A demolition robot's arm stands in a slot in the slewing body. This part is the slot's right side and holds one end of the arm's foot pin.

Coordinates: x forward from the slewing axis, z up from the floor.
- Foot pin: 35 mm, at (405, 550); up to 35 kN on this part, any way in its plane.
- Deck: top at z = 500. A cross wall meets the inner face at x = −110 to −98.
- Body skin: flat at z = 1,120 back from x = 128, then a R110 shoulder, then a R900 arc down to (457, 710), then upright. Stay 4 mm inside it.
- A beacon stands on the top edge on two feet, 15 mm wide, held by M8 screws at x = −30 and 80.
- The beacon's 6 mm lead must cross the top edge between those feet.
- Thickness available: 15 mm.
- One per machine, 60 machines a year.

The pin's load has to spread into the deck, and a full-height plate does that while closing off the slot. I take 15 mm S355, the whole width allowed, and cut it by laser. At the pin, 35 kN on 35 × 15 mm is 67 MPa. The hole keeps 30 mm of steel to the front edge and 32 mm to the deck, and is reamed in line with its partners after welding.

The top and front edges repeat the skin's curves 4 mm further in, which costs nothing on a laser. The plate runs from x = −110, where the cross wall meets it, to 453 at the front.

The beacon's screws go into the top edge: two M8 threads, 20 mm deep, with 3.5 mm of wall on each side. Between them, at x = 25, a round-bottomed notch 24 mm wide and 44 mm deep lets the lead rise through the wall. Left square, as the laser cuts them, its edges would chafe the lead when the machine shakes, so they are rounded to 2 mm on both faces before painting.

CAD program (build123d, mm):

```python
"""Right wall, drawn flat: X is forward from the slewing axis, Y is up from the floor (the brief's z), Z is the thickness, about its middle."""

import math
from build123d import *

def sin(angle):
    return math.sin(math.radians(angle))


def cos(angle):
    return math.cos(math.radians(angle))


def polar(start, length, angle):
    return start[0] + length * cos(angle), start[1] + length * sin(angle)


def heading(a, b):
    return math.degrees(math.atan2(b[1] - a[1], b[0] - a[0]))


PITCH = {3: 0.5, 4: 0.7, 5: 0.8, 6: 1, 8: 1.25, 10: 1.5, 12: 1.75, 16: 2, 20: 2.5}
PIN_D = 35
A2 = (405, 550)
PLATE_T = 15  # the wall's thickness
FRAME_TOP = 405
RING_H = 79
SEAT_DEPTH = 2
RING_Z = FRAME_TOP - SEAT_DEPTH
DECK_Z, DECK_T = RING_Z + RING_H - SEAT_DEPTH, 20
DECK_TOP = DECK_Z + DECK_T
BODY_FRONT = 457
RIM_TOP = 710
RIM_T = 4
HOOD_TOP = 1120
HOOD_WALL = RIM_T
HOOD_ARC, HOOD_SHOULDER, SHOULDER_R = 900, 168, 110  # the front is a shallow arc from the rim up to a shoulder
HOOD_CHORD = (BODY_FRONT, RIM_TOP), (HOOD_SHOULDER, HOOD_TOP)
HOOD_EYE = polar(HOOD_CHORD[0], HOOD_ARC, heading(*HOOD_CHORD) + math.degrees(math.acos(math.dist(*HOOD_CHORD) / 2 / HOOD_ARC)))
SHOULDER_A = math.degrees(math.asin((HOOD_TOP - SHOULDER_R - HOOD_EYE[1]) / (HOOD_ARC - SHOULDER_R)))
SHOULDER_AT = polar(HOOD_EYE, HOOD_ARC - SHOULDER_R, SHOULDER_A)
SLOT_BACK = -110
TAIL_T = RIM_T
WALL_TOP = HOOD_TOP - TAIL_T
BEACON_POSTS = (-30, 80)
LEAD_NOTCH = (25, 24, 44)  # for the beacon's lead, in the right wall
LEAD_NOTCH_R = 2  # rounds the notch's edges on both faces, so that they don't chafe the lead
TOP = (Align.CENTER, Align.CENTER, Align.MAX)
RZ = Plane.XZ


def polygon(points, plane=Plane.XY):
    with BuildSketch(plane) as sketch:
        with BuildLine():
            Polyline(*points, close=True)
        make_face()
    return sketch.sketch


def drilled(diameter, depth):
    """A blind hole down from z = 0, with the drill's point."""
    with BuildPart() as hole:
        revolve(polygon([(0, 0), (diameter / 2, 0), (diameter / 2, -depth), (0, -depth - 0.3 * diameter)], RZ), Axis.Z)
    return hole.part


def tapped(size, depth, pitch=None):
    """A blind thread down from z = 0; its core hole goes three pitches deeper."""
    pitch = pitch or PITCH[size]
    with BuildPart() as hole:
        add(drilled(round(size - pitch, 1), depth + 3 * pitch))
        Cylinder(size / 2, depth, align=TOP)
    return hole.part


def facing(point, normal):
    """A place whose Z points out of a face."""
    return Plane(origin=point, z_dir=normal).location


def hood_profile(inset, back, low):
    """The body seen from the side, drawn in by inset: a flat top, the shoulder, and the front's arc down to low."""
    arc, top = HOOD_ARC - inset, HOOD_TOP - inset
    foot = math.degrees(math.asin((low - HOOD_EYE[1]) / arc))
    with BuildSketch() as sketch:
        with BuildLine():
            CenterArc(HOOD_EYE, arc, foot, SHOULDER_A - foot)
            CenterArc(SHOULDER_AT, SHOULDER_R - inset, SHOULDER_A, 90 - SHOULDER_A)
            Polyline((SHOULDER_AT[0], top), (back, top), (back, low), polar(HOOD_EYE, arc, foot))
        make_face()
    return sketch.sketch


def slot_wall():
    """Side of the arm's slot; its edge follows the body's skin."""
    with BuildPart() as wall:
        extrude(hood_profile(HOOD_WALL, SLOT_BACK, DECK_TOP), PLATE_T / 2, both=True)
        split(bisect_by=Plane.YZ.offset(BODY_FRONT - RIM_T), keep=Keep.BOTTOM)
        with Locations(A2):
            Hole(PIN_D / 2)
    return wall.part


with BuildPart() as wall:
    add(slot_wall())
    with Locations(*[facing((x, WALL_TOP, 0), (0, 1, 0)) for x in BEACON_POSTS]):
        add(tapped(8, 20), mode=Mode.SUBTRACT)
    with BuildSketch():
        with Locations((LEAD_NOTCH[0], WALL_TOP)):
            SlotOverall(2 * LEAD_NOTCH[2], LEAD_NOTCH[1], rotation=90)
    extrude(amount=PLATE_T, both=True, mode=Mode.SUBTRACT)
    notch_edges = [e for e in wall.edges() if abs((e @ 0.5).X - LEAD_NOTCH[0]) < LEAD_NOTCH[1] and abs((e @ 0.5).Z) > PLATE_T / 2 - 0.01]
    fillet(notch_edges, LEAD_NOTCH_R)

result = wall.part
```
